A toy robot's face is a dark, see-through visor with coloured eyes glowing behind it. It sits inside the head shell and is seen through a window. Neck axis at x = y = 0, y to the rear, z above the floor.

- Head shell: its inner face bulges forward to y −38.3 at z 94 and is 73.4 mm wide there at y −6. Its floor is at z 71.7.
- Window: about 69 mm at its widest, from about z 73 up to the seam.
- A flat baffle with the eyes stands behind, front face at y −21.5. Lugs on it back the visor up.
- The crown closes the head on a seam at about z 104 in front. A tab on it, 8 mm wide, reaches down to z 103 in the middle.
- It goes in from above and must not rattle or fall out.
- It must not crack when the toy falls 0.75 m.
- The unlit parts behind should be hard to see.
- 100,000 a year.

It has to be clear and survive falls, which points to polycarbonate; acrylic would be as clear but more brittle. A smoke tint hides what is unlit.

The visor is a curved shell that follows the inside of the head with 0.1 mm of play. It is wider than the window and reaches below it, so it can't come out forward. A floor of the same thickness closes its lower edge at z 71.85, just over the head's own floor. At the back it ends at y −21.55, against the baffle. The top stops 0.1 mm under the seam, with an 8.3 mm notch for the crown's tab. Trapped on all sides, it needs no screw, clip or glue that would show through.

With nothing to press on it, it would still rattle. The window leaves only the chin and the steep sides of the head shell to stop it, and at the sides the 0.1 mm between the walls lets it go about 0.25 mm forward. With 0.05 mm behind it and 0.1 mm behind the baffle, that makes 0.4 mm. So its back edge has four pointed pips, two a side and 0.5 mm high, with a long slope on top so that the baffle slides past them. They take up the 0.4 mm and hold the visor against the head shell; where there is less play, their points give.

The wall is 1.2 mm, rising to about 1.37 mm where the face turns into the sides, and both mould halves are polished. The gate sits on the lower edge, out of sight.

The lower corners of the notch and the inner corner along the floor have a radius of 0.5 mm. Polycarbonate is tough but notch-sensitive, so a fall could start a crack in sharp ones. In the rounded notch, square corners on the crown's tab would have less than 0.01 mm of room. The crown's designer is therefore asked to round them by 0.35 mm, which keeps the gap of 0.15 mm all round the tab.

The part in CadQuery (millimetres):

```python
"""Visor."""

from math import copysign, cos, hypot, pi, radians, sin, tan
import cadquery as cq

WALL = 1.5
SLIM_DRAFT = 0.6
GAP = 0.1  # between shells
FAR = 150  # the size of a cutter that runs right through
HEAD_MID = -6  # y of the head's widest line
BOWL = [(70.2, 24.8, -26.6, 23.6, 2.4, 2.2), (71.6, 27.5, -30, 24.8, 2.6, 2.2), (74, 31, -33.3, 26.6, 2.8, 2.3), (78, 34.4, -36.4, 29.1, 3, 2.4),
        (85, 37.1, -38.8, 32.2, 3.1, 2.5), (94, 38.2, -39.8, 34.2, 3.2, 2.6), (107, 38.7, -40.3, 35.2, 3.2, 2.6)]
SEAM_Z, SEAM_R, SEAM_TILT = 103.4, 210, 1.2  # the seam arches from ear to ear and rises to the front
VISOR_T, VISOR_FOOT, VISOR_BACK, VISOR_TAB = 1.2, 71.85, -21.55, 8
CORNER_R = 0.5  # in the inner corners, as polycarbonate is notch-sensitive
PIPS, PIP_H = [(33.3, 84.2), (34.9, 95)], 0.5  # x and z of their points, on the left; they reach 0.45 into the baffle's place and so press the visor forward


def plan(z, half, front, back, n_front, n_back):
    """A level outline of two half superellipses, which meet at the head's widest line."""
    edges = []
    for deep, power in ((front - HEAD_MID, n_front), (back - HEAD_MID, n_back)):
        turns = [k * pi / 400 for k in range(401)]
        rise = [abs(sin(t)) ** (2 / power) if 0 < k < 400 else 0 for k, t in enumerate(turns)]
        fine = [cq.Vector(half * copysign(abs(cos(t)) ** (2 / power), cos(t)), HEAD_MID + deep * r, z) for t, r in zip(turns, rise)]
        run = [0]
        for a, b in zip(fine, fine[1:]):
            run.append(run[-1] + (b - a).Length)
        points = [fine[0]]
        for k in range(1, 12):
            s = run[-1] * k / 12
            i = sum(r <= s for r in run) - 1
            points.append(fine[i] + (fine[i + 1] - fine[i]) * ((s - run[i]) / (run[i + 1] - run[i])))
        points.append(fine[-1])
        ways = [cq.Vector(0, way * deep, 0).normalized() * (run[-1] / 12) for way in (1, -1)]
        edges.append(cq.Edge.makeSpline(points, tangents=ways, parameters=list(range(13)), scale=False))
    return cq.Wire.assembleEdges(edges)


def even(rows, count=16):
    """Rows at even steps, on curves that pass through the given ones and never overshoot them."""
    steps = [hypot(b[0] - a[0], max(abs(v - u) for u, v in zip(a[1:4], b[1:4]))) for a, b in zip(rows, rows[1:])]
    rates = [[(v - u) / h for u, v in zip(a, b)] for a, b, h in zip(rows, rows[1:], steps)]
    slopes = [rates[0], *([2 * p * q / (p + q) if p * q > 0 else 0 for p, q in zip(a, b)] for a, b in zip(rates, rates[1:])), rates[-1]]
    out = []
    for i in range(count):
        s, k = i * sum(steps) / (count - 1), 0
        while k < len(steps) - 1 and s > steps[k]:
            s, k = s - steps[k], k + 1
        t, h = s / steps[k], steps[k]
        out.append([(1 + 2 * t) * (1 - t) ** 2 * a + t * (1 - t) ** 2 * h * p + t * t * (3 - 2 * t) * b + t * t * (t - 1) * h * q
                    for a, b, p, q in zip(rows[k], rows[k + 1], slopes[k], slopes[k + 1])])
    return out


def hull(rows, inset):
    """A smooth solid through the rows, inset under their surface."""
    rows, wires = even(rows), []
    for k, row in enumerate(rows):
        a, b = rows[max(k - 1, 0)], rows[min(k + 1, len(rows) - 1)]
        half, front, back = (row[i] - way * inset * hypot(1, (b[i] - a[i]) / (b[0] - a[0])) for i, way in ((1, 1), (2, -1), (3, 1)))
        wires.append(plan(row[0], half, front, back, *row[4:]))
    return cq.Workplane(obj=cq.Solid.makeLoft(wires))


def under_seam(lift=0.0):
    """All that lies under the head's seam, in the front half."""
    axis = cq.Plane((0, 0, SEAM_Z - SEAM_R), (1, 0, 0), (0, cos(radians(SEAM_TILT)), -sin(radians(SEAM_TILT))))
    return cq.Workplane(axis).circle(SEAM_R + lift).extrude(-FAR / 2)


def visor_form(inset):
    """The visor as a solid, inset under its face and over its floor."""
    floor, top, length = VISOR_FOOT + inset, 106, 24
    narrowing = 2 * length * tan(radians(SLIM_DRAFT))
    block = (
        cq.Workplane("XZ", origin=(0, VISOR_BACK, (floor + top) / 2))
        .rect(90, top - floor)
        .workplane(offset=length)
        .rect(90 - narrowing, top - floor - narrowing)
        .loft(ruled=True)
    )
    return hull(BOWL, WALL + GAP + inset).intersect(block)


def back_pip(x, z):
    """A pointed pip on the back edge, with a long slope above its point."""
    return (
        cq.Workplane("XZ", origin=(x, VISOR_BACK, z))
        .center(0, 0.45)
        .rect(0.7, 1.5)
        .workplane(offset=-PIP_H)
        .center(0, -0.45)
        .rect(0.1, 0.1)
        .loft(ruled=True)
    )


room = (
    visor_form(VISOR_T)
    # the curved edge along the floor
    .edges()
    .filter(lambda e: e.positionAt(0.5).z < VISOR_FOOT + 2 and e.positionAt(0.5).y < VISOR_BACK - 1)
    .fillet(CORNER_R)
)

notch = (
    cq.Workplane("XY", origin=(0, -38.5, SEAM_Z - 0.55))
    .box(VISOR_TAB + 0.3, 5.2, 1.95, centered=(True, True, False))
    .edges("|Y and <Z")
    .fillet(CORNER_R)
)

visor = visor_form(0).cut(room).intersect(under_seam(-GAP)).cut(notch)
for x, z in PIPS:
    for s in (1, -1):
        visor = visor.union(back_pip(s * x, z))

result = visor
```
